Glass pipettes from 5.5 to 8 mm in diameter must plug into a suction handpiece and hold by friction; this adapter is the socket. Datum: the inner face of the handpiece's screw cap, depth counted inward.

The cap has a 9.3 mm opening and a 13 mm x 1 mm internal thread, through which the adapter is inserted. It clamps whatever lies in the 3 mm between the datum and the handpiece's end. Behind that the passage narrows from 10.2 mm at depth 3 to 9.9 mm at depth 9 and 7.6 mm at depth 16, then gets no narrower. At the far end a barbed connector for 3.5 mm bore, 9 mm long, leads to the hose.

Suction is up to 0.85 bar. The sample touches the part, which is rinsed with ethanol or bleach and steamed at 121 °C. 2,000 a year.

One socket for 5.5 to 8 mm has to stretch, and it has to survive steam, so it is moulded in silicone.

The bore grips in two stages. Behind a flared mouth it tapers from 7.7 to 7.3 mm down to depth 9, which holds the thickest pipettes. It then narrows to 5.1 mm at depth 16 and 4.8 mm at depth 22, where the thin ones seat. The last 9 mm are 3.5 mm wide for the connector. Both tapers open towards the mouth.

A collar 11.6 mm across and 3 mm thick fills the clamping gap and still passes the cap's thread. It takes the pull when a pipette is drawn out.

The outside follows the passage with 0.2 to 1 mm of clearance, from 9.8 mm behind the collar to 7.2 mm at depth 16 and 6.8 mm at the end, at depth 32. The wall is about 1 mm round the grips: thin enough to stretch, and backed by the passage.

The part in FreeCAD (millimetres):

```python
"""Pipette adapter. Clamped under the handpiece's screw cap; its bore grips pipettes of 8 down to 5.5 mm."""

import FreeCAD as App
import Part
from FreeCAD import Vector

COLLAR_X = 9
SPIGOT_X = 12
PIPETTE_L = 32
COLLAR_D = 11.6  # passes the crests of the screw cap's thread


def turned(*profile):
    """A solid of revolution through corners (r, z)."""
    points = [Vector(r, 0, z) for r, z in profile]
    face = Part.Face(Part.makePolygon(points + points[:1]))
    return Part.Solid(face.revolve(Vector(0, 0, 0), Vector(0, 0, 1), 360))


SMALL_BARB = 9

collar = SPIGOT_X - COLLAR_X
adapter = turned((4.4, 0), (COLLAR_D / 2, 0), (COLLAR_D / 2, collar), (4.9, collar), (4.7, 9), (3.6, 16), (3.4, PIPETTE_L),
                 (1.75, PIPETTE_L), (1.75, PIPETTE_L - SMALL_BARB), (2.4, 22), (2.55, 16), (3.65, 9), (3.85, 2))

result = adapter
Part.show(result)
```
